A tubular link in a leg exerciser swings under the calf tube. Its end needs a joint piece. The datum is the pivot axis.

- Lug from the calf tube: 4.04 mm wide over its bush flange, rounded at 7.5 mm radius about the axis.
- Pivot: bought clevis pin, 5.94 mm in diameter, with 17.66 mm between head and clip.
- Calf tube: its underside is 11.3 mm from the axis.
- Link tube: 17.46 mm outside, 14.86 mm bore. Its end is 17 mm from the axis.
- The link swings through 123 degrees without touching lug or calf tube.
- Load: about 400 N, reversing slowly.
- 3,000 a year, with the link's bright finish.

The piece continues a round tube, so it is turned from S235 bar at the tube's own 17.46 mm. That also suits the pin's grip. A 14.5 mm spigot, 8 mm long, centres it in the link for welding.

The swing settles the tip. It is turned to a rounded nose that stays within 9.8 mm of the axis, so it passes the calf tube with at least 1.5 mm to spare at every angle.

A 4.4 mm slot leaves the lug 0.36 mm of side play. It runs 13 mm past the axis, which clears the lug's rounded end by 5.5 mm. Two cheeks of 6.5 mm remain. On the pin, 400 N / (2 × 6.5 × 6 mm) = 5 MPa, so the cheeks need no bushes; the turning happens in the lug. The 6 mm hole is drilled and reamed through both cheeks at once.

CAD program (FreeCAD, mm):

```python
"""Link fork."""

import math

import FreeCAD as App
import Part
from FreeCAD import Vector

TUBE_D = 17.462
SPIGOT_D = 14.5
CLEVIS_D = 6
FORK_L, FORK_SLOT, FORK_DEPTH, FORK_SPIGOT = 17, 4.4, 13, 8
FORK = [(0, TUBE_D / 2), (2.5, TUBE_D / 2), (TUBE_D / 2, 2.5), (TUBE_D / 2, -FORK_L), (SPIGOT_D / 2, -FORK_L), (SPIGOT_D / 2, -FORK_L - FORK_SPIGOT + 0.8), (SPIGOT_D / 2 - 0.8, -FORK_L - FORK_SPIGOT), (0, -FORK_L - FORK_SPIGOT)]

points = [Vector(x, 0, z) for x, z in FORK]
mid = 2.5 + (TUBE_D / 2 - 2.5) * math.sqrt(0.5)
arc = Part.Arc(points[1], Vector(mid, 0, mid), points[2]).toShape()
outline = Part.makePolygon(points[2:] + points[:2])
profile = Part.Face(Part.Wire([arc] + outline.Edges))
fork = profile.revolve(Vector(0, 0, 0), Vector(0, 0, 1), 360)

slot = Part.makeBox(2 * TUBE_D, FORK_SLOT, 2 * TUBE_D, Vector(-TUBE_D, -FORK_SLOT / 2, -FORK_DEPTH))
clevis = Part.makeCylinder(CLEVIS_D / 2, 2 * TUBE_D, Vector(0, -TUBE_D, 0), Vector(0, 1, 0))
fork = fork.cut(slot).cut(clevis)

result = fork
Part.show(result)
```
